This fixed part of a phone stand carries the turning head's bearings and the stand's thread; heights are above the desk, on the turning axis. Two bearings, 26 mm outside and 5 wide, sit at 15.5 and 23, under a plate at 28 held by 2 mm tapping screws 16.6 out, at 120 and 300 degrees. A knurled brass nut, 8.5 x 7.5 with two waists, opens downward at 8.3 through a 13 mm hole in the shell's floor. The shell has 2 mm screws 18.8 out at 30, 150 and 270 degrees, their heads at 10.2 in pockets whose tops carry this part at 11.6, and a 2.1 mm pin 16.6 out at 120 degrees. Within the bearings turns a tube of 13.4 bore, down to 12.2, with a clip that sweeps 11.9 out from 14 up. The motor's key, 8.3 across with flats 4.6 apart, stands from 17 to 20.5 and brings 30 mN m. Rough handling puts 3.1 N m on the bearings. We need 100,000 a year.

Bearing seat, key socket and thread must share one axis, so I mould them as one ABS piece round the nut. The nut's waists keep it from pulling out and its knurls keep it from turning, inside a 12.8 mm stem that leaves 2.1 mm of wall and passes the shell's floor.

The stem goes on upward as a post inside the turning tube, 0.3 mm clear of it, and ends in the key's socket. One mould half forms both seat and socket, which keeps them true to each other.

A moulded seat needs draft, which would grip one bearing and leave the other loose. Nine ribs with straight crests therefore stand in it, 25.92 mm across, and crush 0.08 mm on both rings. Four small ribs in the socket grip the key's flats 0.09 mm tight, so that the joint adds no play.

The 3.1 N m becomes about 410 N at each bearing, 7.5 mm apart. Bosses for the shell's screws stand outside the cup, each tied to it by a rib.

CAD program (CadQuery, mm):

```python
"""Hub."""

import math
import cadquery as cq

SLOPE = 0.01  # draft of long walls, 1:100
DRAFT = math.degrees(math.atan(SLOPE))
LEAD_IN = 0.3
PILOT = 1.6
BOSS = 4.6
NUT_D = 8.5
NUT_H = 7.5
NUT_WAIST_D = 7.5
NUT_WAISTS = ((1.5, 2.7), (4.2, 5.4))
BODY_Z = 8.3
HUB_Z, HUB_T, HUB_R, HUB_STEM_D, HUB_FOOT_Z = 10.2, 1.6, 15, 12.8, 11.6
SHELL_SCREW_R, SHELL_SCREW_ANGLES, SHELL_BOSS_TOP = 18.8, (30, 150, 270), 19.5
RETAINER_SCREW_R, RETAINER_ANGLES = 16.6, (120, 300)
BEARING_D = 26
BEARING_W = 5
BEARING_Z = 15.5
BEARING_GRIP = 0.08
SPACER_H = 2.5
UPPER_BEARING_Z = BEARING_Z + BEARING_W + SPACER_H
BEARING_TOP = UPPER_BEARING_Z + BEARING_W
RIB_W, RIB_COUNT, SEAT_PLAY = 0.5, 9, 0.04  # each ring is gripped by straight crush ribs on a seat with draft
OUTER_LAND_D = 24
COUPLER_D, COUPLER_FLATS, COUPLER_Z, TANG_H = 8.3, 4.6, 17, 3.5
TANG_RIB_D, TANG_RIB_X, TANG_GRIP = 1.2, 2.5, 0.09  # four crush ribs hold the tang's flats without play


def polar(r, degrees):
    return r * math.cos(math.radians(degrees)), r * math.sin(math.radians(degrees))


SHELL_SCREWS = [polar(SHELL_SCREW_R, a) for a in SHELL_SCREW_ANGLES]
RETAINER_SCREWS = [polar(RETAINER_SCREW_R, a) for a in RETAINER_ANGLES]


def polygon(points, plane="XZ"):
    return cq.Workplane(plane).polyline(points).close()


def flatted(z, d, flats):
    """A circle with two flats, across y."""
    r, y = d / 2, flats / 2
    x = math.sqrt(r**2 - y**2)
    return (
        cq.Workplane("XY", origin=(0, 0, z))
        .moveTo(-x, -y)
        .lineTo(x, -y)
        .threePointArc((r, 0), (x, y))
        .lineTo(-x, y)
        .threePointArc((-r, 0), (-x, -y))
        .close()
    )


def peg(root, tip, d):
    """A boss or a core pin with draft: d across at its tip, wider at its root."""
    root = cq.Vector(*root)
    way = cq.Vector(*tip) - root
    return cq.Workplane(obj=cq.Solid.makeCone(d / 2 + way.Length * SLOPE, d / 2, way.Length, root, way))


def pilot_hole(mouth, end, d=PILOT):
    """A cored hole for a tapping screw: d at its mouth, with draft and a lead-in."""
    way = cq.Vector(*end) - cq.Vector(*mouth)
    lead_in = cq.Solid.makeCone(d / 2 + LEAD_IN, d / 2 - LEAD_IN, 2 * LEAD_IN, cq.Vector(*mouth), way)
    return peg(mouth, end, d - 2 * SLOPE * way.Length).union(cq.Workplane(obj=lead_in))


def crush_rib(r, back, root, tip):
    """A rib along the pan axis, between radius r and its wall: straight crest, flanks with draft, and a lead-in at the tip."""
    lead, foot = 0.8, RIB_W / 2 + (tip - root) * SLOPE
    flanks = polygon([(-foot, root), (foot, root), (RIB_W / 2, tip), (-RIB_W / 2, tip)], "YZ").extrude(BEARING_D, both=True)
    return polygon([(r, root), (r, tip - lead), (back, tip), (back, root)]).extrude(RIB_W, both=True).intersect(flanks)


def rib(start, end, z, thickness, height):
    """An upright wall between two points, from z up. It is that thick at its free edge."""
    start, end = cq.Vector(*start, z), cq.Vector(*end, z)
    way, spread = end - start, 2 * height * SLOPE
    foot = cq.Plane(origin=(start + end) * 0.5, xDir=way, normal=(0, 0, 1))
    return cq.Workplane(foot).rect(way.Length + spread, thickness + spread).extrude(height, taper=DRAFT)


def nut_profile():
    """Radius and height of the tripod nut's outside: two waists key it into the hub."""
    r, waist = NUT_D / 2, NUT_WAIST_D / 2
    return [(0, 0), (r, 0), *[p for low, high in NUT_WAISTS for p in ((r, low), (waist, low), (waist, high), (r, high))], (r, NUT_H - 0.8), (r - 0.8, NUT_H), (0, NUT_H)]


plate, seat, stem = HUB_Z + HUB_T, BEARING_D / 2 + SEAT_PLAY, HUB_STEM_D / 2
hub = polygon([
    (0, BODY_Z), (stem - 0.4, BODY_Z), (stem - 0.02, BODY_Z + 0.4), (stem, HUB_Z), (HUB_R - 0.02, HUB_Z), (HUB_R, HUB_FOOT_Z),
    (HUB_R - 0.35, BEARING_TOP), (seat + LEAD_IN + 0.2, BEARING_TOP),
    (seat + (BEARING_TOP - BEARING_Z) * SLOPE, BEARING_TOP - LEAD_IN), (seat, BEARING_Z), (OUTER_LAND_D / 2 + 0.3, BEARING_Z),
    (OUTER_LAND_D / 2 + 0.15, plate), (stem, plate), (stem - 0.1, COUPLER_Z), (0, COUPLER_Z),
]).revolve(360, (0, 0), (0, 1))

grip = crush_rib((BEARING_D - BEARING_GRIP) / 2, seat + 0.35, BEARING_Z, BEARING_TOP - LEAD_IN)
for i in range(RIB_COUNT):
    hub = hub.union(grip.rotate((0, 0, 0), (0, 0, 1), 15 + i * 360 / RIB_COUNT))

for angle, (x, y) in zip(SHELL_SCREW_ANGLES, SHELL_SCREWS):
    hub = (
        hub.union(peg((x, y, HUB_FOOT_Z), (x, y, SHELL_BOSS_TOP), BOSS))
        .union(rib(polar(HUB_R - 0.8, angle), (x, y), HUB_FOOT_Z, 1.6, SHELL_BOSS_TOP - HUB_FOOT_Z))
        .cut(pilot_hole((x, y, HUB_FOOT_Z), (x, y, SHELL_BOSS_TOP)))
    )
for x, y in RETAINER_SCREWS:
    hub = (
        hub.union(peg((x, y, HUB_FOOT_Z), (x, y, BEARING_TOP), BOSS))
        .cut(peg((x, y, HUB_Z), (x, y, UPPER_BEARING_Z - 1), 2.1))
        .cut(pilot_hole((x, y, BEARING_TOP), (x, y, UPPER_BEARING_Z - 1)))
    )
hub = hub.cut(polygon([(r, BODY_Z + z) for r, z in nut_profile()]).revolve(360, (0, 0), (0, 1)))

# the coupler's socket
spread = 2 * TANG_H * SLOPE
socket = cq.Solid.makeLoft([
    flatted(COUPLER_Z, COUPLER_D + 0.4, COUPLER_FLATS + 0.2).val(),
    flatted(COUPLER_Z + TANG_H, COUPLER_D + 0.4 + spread, COUPLER_FLATS + 0.2 + spread).val(),
])
socket_mouth = cq.Solid.makeLoft([
    flatted(COUPLER_Z + TANG_H - 0.6, COUPLER_D, COUPLER_FLATS).val(),
    flatted(COUPLER_Z + TANG_H, COUPLER_D + 1.2, COUPLER_FLATS + 1.2).val(),
])
tang_ribs = (
    cq.Workplane("XY", origin=(0, 0, COUPLER_Z))
    .rarray(2 * TANG_RIB_X, COUPLER_FLATS - TANG_GRIP + TANG_RIB_D, 2, 2)
    .circle(TANG_RIB_D / 2)
    .extrude(TANG_H - 0.5)
    .faces(">Z")
    .edges()
    .chamfer(LEAD_IN)
)
hub = (
    hub.union(flatted(COUPLER_Z, COUPLER_D + 3.6, COUPLER_FLATS + 3.6).extrude(TANG_H, taper=DRAFT))
    .cut(cq.Workplane(obj=socket))
    .cut(cq.Workplane(obj=socket_mouth))
    .union(tang_ribs)
)

result = hub
```
